- The small upper teeth of a show cat's mouth, seen from close by.
- Datum: the flat steel palate's underside, midway between the two sabres.
- The sabres' roots are 22 thick and 36 long, centred 49 to each side.
- A soft gum, 16 thick, covers the palate from 75 ahead of the datum to 92 behind it; the teeth must show below it.
- The palate's steel ends 58 ahead of the datum; the teeth are glued to its underside.
- When the mouth shuts, two lower canines, 10 thick, rise to 24 below the palate, 40 ahead of the datum and 23 to each side.
- A caught hand can load one tooth with 30 N from any side.
- 20 sets a year, ivory in colour.

Ten loose teeth would each need placing and gluing, so I print them as one piece on a common plate, which the gum then hides. Resin gives clean points at this size, and 20 sets a year don't justify a mould.

The plate is 144 x 68 x 5 with rounded ends. At 68 wide it passes between the sabres with 4 mm to spare on each side. Six front teeth stand on an arc of 36 mm radius, ahead of where the lower canines come up; four cheek teeth stand further back. The roots run through the 16 mm gum, and 9 to 12 mm of each tooth shows.

A front tooth is 8 thick at its root. With 30 N sideways at the tip, up to 23 mm above the plate, it sees some 14 MPa, which a rigid resin takes. The same push sets the plate's thickness. The two middle front teeth stand almost wholly ahead of the steel, so it bends a strip of plate about 8 wide: a plate 2 thick would see some 140 MPa there, and this one sees about 21. The two rear cheek teeth hang two thirds off the plate's rounded corners; if the glue under their feet gives, a neck 9 wide sees some 18 MPa, against 120 in a 2 mm plate. I ask the gum's designer for a recess 5 deep to take the plate; 11 mm of gum still cover it. The tips end blunt instead of in needles, for the sake of fingers and of the print.

CAD program (CadQuery, mm):

```python
"""Upper teeth, drawn points up: z = 0 is the face glued to the palate, and +z points down in the mouth.
The origin is the plate's middle, 2 behind the datum between the sabres; x runs to the rear."""

import math

import cadquery as cq

GUM_T = 16
TOOTH_PLATE = (144, 68, 5)  # the upper teeth stand on a plate inside the gum; its thickness carries those that overhang the steel
UPPER_TEETH = ((-28, 36), [(7.5, 8, 10), (22.5, 8, 10), (37, 8, 12)], (28, [46, 62], 10, 9))  # arc: x, radius; on it: angle, diameter, height; cheek teeth: y, x, diameter, height


def polar(radius, degrees):
    return cq.Vector(radius * math.cos(math.radians(degrees)), radius * math.sin(math.radians(degrees)), 0)


SIDES = (-1, 1)


def turned(profile):
    """A piece about z from its half section (radius, z)."""
    return cq.Workplane("XZ").polyline(profile).close().revolve(360, (0, 0, 0), (0, 1, 0))


def tooth_spots(row):
    """Each tooth of a row: spot, diameter, height."""
    (middle, radius), front, (y, cheek, d, height) = row
    return [*((cq.Vector(middle, 0, 0) + polar(radius, 180 + side * angle), size, high) for angle, size, high in front for side in SIDES), *((cq.Vector(x, side * y, 0), d, height) for x in cheek for side in SIDES)]


row = UPPER_TEETH
root = GUM_T
play = 0.0

length, width, thickness = TOOTH_PLATE
piece = (
    cq.Workplane("XY")
    .box(length + play, width + play, thickness, centered=(True, True, False))
    .edges("|Z")
    .fillet(width / 2 - 3)
)
for spot, d, height in tooth_spots(row):
    tooth = turned([(0, 0), ((d + play) / 2, 0), ((d + play) / 2, root + 0.3 * height), (0.36 * d, root + 0.7 * height), (0.1 * d, root + height), (0, root + height)])
    piece = piece.union(tooth.translate(spot))

result = piece
```
